First segment of a prosthetic thumb, between palm and tip. Measure from the root hinge: the end hinge is parallel to it, 29.5 mm on. The thumb is 20.6 mm thick at the root and 18.6 mm at the end, with both hinges 2 mm above mid-thickness. At rest the segment is bent 42° from the palm, and the tip 8° back.

The root opens 9° and closes 55°, of which the palm's face gives 33°. The end opens 18° and closes 60°, shared equally with the tip. The hinges are rubber strips. The root's is 13 × 3 mm, 10.5 mm free, arched 18°, with a 9 mm tab. The end's is 11.5 × 2 mm, 11 mm free, arched 60°, with an 8 mm tab. Both must hold at a 100 N pull.

A 1 mm cord passes 9.8 and 8.5 mm under the hinges. Sized per wearer, 150 a year.

Every wearer's thumb differs, so this is printed in PLA, upright, with no tooling. The body is an oval loft that swells slightly between the hinges.

The end faces set the travel. Above the hinges they stand back by 0.65 mm at the root and 1.16 mm at the end, and these seams shut at the opening limits. Below, they lean away by 22° and 30°, which is this segment's share of closing.

Each strip gets a blind slot with 0.15 mm of play all round, sloping toward the pad to hold the arch. The roof steps up by 1 mm or more halfway in, so that glue sets there as a plug that can't pass the throat. At the mouth the floor falls away in a radius, 5.7 mm at the root and 3.4 mm at the end, so a bending strip can't crease.

The cord has a 2.5 mm bore. It bows 0.9 mm toward the pad to pass under both slots, and a taut cord still runs straight through.

The model, in FreeCAD:

```python
"""Thumb base."""

import math
import FreeCAD as App
import Part
from FreeCAD import Vector

KNUCKLE_LINK, THUMB_LINK = (11.5, 2, 11, 8, 60, 3), (13, 3, 10.5, 9, 18, 0.8)  # width, thick, web, tab, bend, key
LINKS = (THUMB_LINK, KNUCKLE_LINK)  # The thumb's end joint takes a knuckle link.
LINK_TILTS = (-8, 7)  # raise the far tab, to keep clear of skin, bore and next pocket
KEY_STEP = 1.2
GLUE_LINE = 0.15
LENGTH, BENDS, RADII, LEVERS = 29.5, (42, -8), (10.3, 9.3), (9.8, 8.5)
THUMB_RANGES = ((-9, 55), (-18, 60))
BREADTH = 0.98  # width to thickness
SWELL, ARCH = 0.3, 0.5  # of a segment, halfway between its joints
THUMB_RISE = 2  # of the hinges, above the middle of the section
THUMB_FULLNESS = 2.2
CORD_HOLE_D = 2.5
BORE_SAG = 0.9  # it passes under the pockets, and a taut cord still runs straight through
THUMB_BACK = 33


def tan(degrees):
    return math.tan(math.radians(degrees))


def shift(x):
    return App.Placement(Vector(x, 0, 0), App.Rotation())


def pitch(degrees):
    return App.Placement(Vector(0, 0, 0), App.Rotation(Vector(0, 1, 0), degrees))


def oval(turn, fullness):
    """A point of the unit section: 2 is a circle, more is squarer."""
    c, s = math.cos(turn), math.sin(turn)
    r = (abs(c) ** fullness + abs(s) ** fullness) ** (-1 / fullness)
    return r * c, r * s


def ring(points):
    """A smooth closed section through points."""
    curve = Part.BSplineCurve()
    curve.interpolate(Points=points, PeriodicFlag=True, Parameters=[float(i) for i in range(len(points) + 1)])
    return Part.Wire([curve.toShape()])


def digit_section(place, r, rise=0, count=20):
    """A section across the X axis of place."""
    middle = rise - THUMB_RISE
    spots = [oval(2 * math.pi * (k / count - 0.25), THUMB_FULLNESS) for k in range(count)]
    return ring([place.multVec(Vector(0, u * r * BREADTH, middle + v * r)) for u, v in spots])


def wedge_angles(k):
    """How far the faces under a joint lean back and forward; together they are its closing travel."""
    closing = THUMB_RANGES[k][1]
    back = closing / 2 if k else THUMB_BACK
    return back, closing - back


def seam_half(k):
    """Half the seam over a joint, which shuts at the end of its opening travel."""
    return (RADII[k] - THUMB_RISE) * tan(-THUMB_RANGES[k][0] / 2)


def joint_gap(k, reach=30):
    """The seam and the wedge of a joint."""
    seam = seam_half(k)
    back, fore = wedge_angles(k)
    points = [
        (-seam, reach),
        (-seam, -seam / tan(back)),
        (-reach * tan(back), -reach),
        (reach * tan(fore), -reach),
        (seam, -seam / tan(fore)),
        (seam, reach),
    ]
    outline = Part.makePolygon([Vector(x, -20, z) for x, z in points + points[:1]])
    return Part.Face(outline).extrude(Vector(0, 40, 0))


def lip_radius(k):
    """A pocket's floor falls away from the tab's root no faster than the web may bend."""
    width, thick, web, tab, bend, key = LINKS[k]
    opening, closing = THUMB_RANGES[k]
    return web / math.radians(bend + closing - opening) - thick / 2 - GLUE_LINE


def link_pocket(k, side):
    """The blind slot for the tab ahead of a joint (1) or behind it (-1), with the room for the glue's key and that for the web."""
    width, thick, web, tab, bend, key = LINKS[k]
    half, end, r = thick / 2 + GLUE_LINE, tab + GLUE_LINE, lip_radius(k)
    y = -width / 2 - GLUE_LINE
    step, stop = Vector(tab / 2, y, half), Vector(end, y, half)
    up = Vector(-math.sin(math.radians(bend / 2)), 0, math.cos(math.radians(bend / 2)))
    lip_start, lip_end = Vector(0, y, -half), Vector(-r, y, -half - r)
    lip_middle = Vector(-r * math.sqrt(0.5), y, -half - r + r * math.sqrt(0.5))
    slot = Part.makePolygon([
        lip_end,
        Vector(-web, y, -half - r),
        Vector(-web, y, half),
        step,
        step + up * KEY_STEP,
        stop + up * key,
        stop,
        Vector(end, y, -half),
        lip_start,
    ])
    lip = Part.Arc(lip_start, lip_middle, lip_end).toShape()
    pocket = Part.Face(Part.Wire(slot.Edges + [lip])).extrude(Vector(0, width + 2 * GLUE_LINE, 0))
    # The web's ends lie level with the hinge, about which it then rolls.
    root = shift(web / math.radians(bend) * math.sin(math.radians(bend / 2))) * pitch(bend / 2)
    facing = App.Placement(Vector(0, 0, 0), App.Rotation(Vector(0, 0, 1), 0 if side > 0 else 180))
    return pocket.transformed((pitch(-LINK_TILTS[k]) * facing * root).toMatrix())


def cord_mouth(k, side):
    """Where the cord leaves the wedge's face behind (-1) or ahead (1) of a joint, in that joint's frame."""
    reach = LEVERS[k] / math.cos(math.radians(THUMB_RANGES[k][1] / 2))
    lean = math.radians(wedge_angles(k)[side > 0])
    return Vector(side * reach * math.sin(lean), 0, -reach * math.cos(lean))


def bore(next_joint, past=4.5):
    """The cord's way through the segment, from the wedge at its root to the next."""
    start, end = cord_mouth(0, 1), next_joint.multVec(cord_mouth(1, -1))
    arc = Part.Arc(start, (start + end) * 0.5 - Vector(0, 0, BORE_SAG), end).toShape()
    first, last = arc.FirstParameter, arc.LastParameter
    path = Part.Arc(
        start - arc.tangentAt(first) * past,
        arc.valueAt((first + last) / 2),
        end + arc.tangentAt(last) * past,
    ).toShape()
    first, last = path.FirstParameter, path.LastParameter
    circle = Part.makeCircle(CORD_HOLE_D / 2, path.valueAt(first), path.tangentAt(first))
    return Part.Face(Part.Wire([circle])).revolve(path.Curve.Center, path.Curve.Axis, math.degrees(last - first))


along = pitch(BENDS[0] / 2)
end = along * shift(LENGTH) * pitch(BENDS[1] / 2)
r0, r1 = RADII
sections = [
    digit_section(App.Placement(), r0),
    digit_section(along * shift(LENGTH / 2), (r0 + r1) / 2 + SWELL, ARCH),
    digit_section(end, r1),
]
segment = Part.makeLoft(sections, True, False, False, 8)
for tool in (
    joint_gap(0),
    link_pocket(0, 1),
    joint_gap(1).transformed(end.toMatrix()),
    link_pocket(1, -1).transformed(end.toMatrix()),
    bore(end),
):
    segment = segment.cut(tool)

result = segment.removeSplitter()
Part.show(result)
```
